Tap water enters our slide stainer through the left end wall, and this fitting is the connection.

Outside, the laboratory's hose has a G3/4 nut and a flat washer. Inside, a push-in fitting for 6 x 4 mm tube screws in. It has a G1/8 stud 6 mm long, seals with an O-ring under an 11.8 mm shoulder and stands out 19 mm.

The wall is 1.5 mm coated steel. Its hole is 25.4 mm in diameter, with a flat 11.2 mm above the axis. The axis is 26 mm from the machine's back edge. A valve begins 42 mm inside the wall's outer face, on the same axis.

Pressure is up to 4 bar, which pushes on the hose with 0.4 x 549 mm² = 220 N. Flow is up to 6 L/min. Users tighten and loosen the hose nut, and the fitting must not turn or work loose when they do. It carries drinking-quality water at room temperature. 300 a year.

Stainless 316 suits a part that is always wet and under pressure. Nearly every surface is round, so it is turned from bar, and only one flat is milled.

A 36 mm flange, 4 mm thick, bears on the outside of the wall and covers the hole by about 5 mm all round. Outside it are 16 mm of G3/4 thread with a flat end face for the hose's washer.

The shank inside is threaded M25 x 1.5 for a lock nut. Its first 1.3 mm is plain and centres the fitting in the wall. Being shorter than the 1.5 mm wall, it lets the nut clamp the sheet. A groove 2.5 mm wide follows, where the thread can run out. The flat, 11 mm from the axis, meets the flat in the hole and stops the fitting turning with the hose nut.

The shank is 12 mm long, which leaves room for the push-in fitting before the valve. Its end has the G1/8 port, threaded 7.5 mm deep. The 6 mm bore is wider than the tube's 4 mm, so the fitting does not throttle the flow.

The model, in FreeCAD:

```python
"""Inlet: z points out of the machine from the wall's outer face, and y points up."""

import FreeCAD as App
import Part
from FreeCAD import Vector

FLANGE_D = 36
FLANGE_T = 4
G34 = 26.44
G18 = 9.73
G18_CORE = 8.8
G18_DEEP = 7.5
INLET_OUT = 20
INLET_BORE = 6
SHANK_D = 25
SHANK_L = 12
SHANK_FLAT = 11
REGISTER = 1.3
RELIEF_D = 22.8
RELIEF_W = 2.5
Z = Vector(0, 0, 1)


def turned(profile):
    """A body of revolution about z from corners (diameter, z)."""
    points = [Vector(0, 0, profile[0][1])]
    points += [Vector(d / 2, 0, z) for d, z in profile]
    points += [Vector(0, 0, profile[-1][1]), points[0]]
    return Part.Face(Part.makePolygon(points)).revolve(Vector(0, 0, 0), Z, 360)


FLANGE = [(FLANGE_D - 2, FLANGE_T), (FLANGE_D, FLANGE_T - 1), (FLANGE_D, 0), (SHANK_D, 0), (SHANK_D, -REGISTER), (RELIEF_D, -REGISTER),  # the register centres it in the wall
          (RELIEF_D, -REGISTER - RELIEF_W), (SHANK_D, -REGISTER - RELIEF_W), (SHANK_D, 1 - SHANK_L), (SHANK_D - 2, -SHANK_L)]
INLET = [(G34 - 3, INLET_OUT), (G34, INLET_OUT - 1.5), (G34, FLANGE_T), *FLANGE]  # G3/4 male, for a supply hose's nut and flat washer

part = turned(INLET)
part = part.cut(Part.makeBox(SHANK_D, SHANK_D - SHANK_FLAT, SHANK_L, Vector(-SHANK_D / 2, SHANK_FLAT, -SHANK_L)))

port = Vector(0, 0, -SHANK_L)
part = part.cut(Part.makeCylinder(INLET_BORE / 2, SHANK_L + INLET_OUT, port, Z))
part = part.cut(Part.makeCylinder(G18_CORE / 2, G18_DEEP + 3, port, Z))
part = part.cut(Part.makeCylinder(G18 / 2, G18_DEEP, port, Z))  # G1/8 port

result = part.removeSplitter()
Part.show(result)
```
